In a lamp's friction joint, a nut presses springs against a nylon washer that rubs when the shade is tilted. The rubbing must not reach the nut, or it will work loose. Design the piece between nylon and springs.

It sits on a stud of 8 with two flats 6.0 apart. On one face lies the nylon washer, 19 across with an 8.4 hole. On the other bears the outer edge of a disc spring, 16 across. The nut's skirt, 19.5 inside, surrounds the stack. The springs press with 410 N, and the friction tries to turn your piece with up to 0.6 N m, in both directions. Along the stud, keep it under 2 mm. Dry rooms, hidden. Quantity: 20,000 a year.

A flat steel washer with a shaped hole is enough, blanked and pierced from DC01 sheet.

The hole follows the stud: 8.2 round, with flats 6.2 apart. That leaves 0.1 a side, so it slides on freely and can turn only about 2 degrees each way before the flats hold it. The nut then feels none of the tilting beyond that.

At 0.6 N m the corners of the flats, 5.3 apart, carry about 113 N each. At 1.5 thick they have enough edge for that, and the washer stays inside the 2 mm allowed.

The outside is 19, the same as the nylon washer, so the whole rubbing face is backed. It clears the skirt by 0.25 all round, and the spring's 16 edge lands well inside it.

It is tumbled, because a burr would cut the nylon, and zinc plated.

The model, in FreeCAD:

```python
"""Keyed washer. Its flats ride on the stud's, so that tilting can't turn the cap nut."""

import FreeCAD as App
import Part
from FreeCAD import Vector

FRICTION_D = 19
STUD_D = 8
STUD_FLAT = 3
KEYED_T, KEYED_HOLE, KEYED_FLAT = 1.5, STUD_D + 0.2, STUD_FLAT + 0.1

keyhole = Part.makeCylinder(KEYED_HOLE / 2, KEYED_T).common(
    Part.makeBox(2 * KEYED_FLAT, FRICTION_D, KEYED_T, Vector(-KEYED_FLAT, -FRICTION_D / 2, 0))
)

washer = Part.makeCylinder(FRICTION_D / 2, KEYED_T).cut(keyhole)

result = washer
Part.show(result)
```
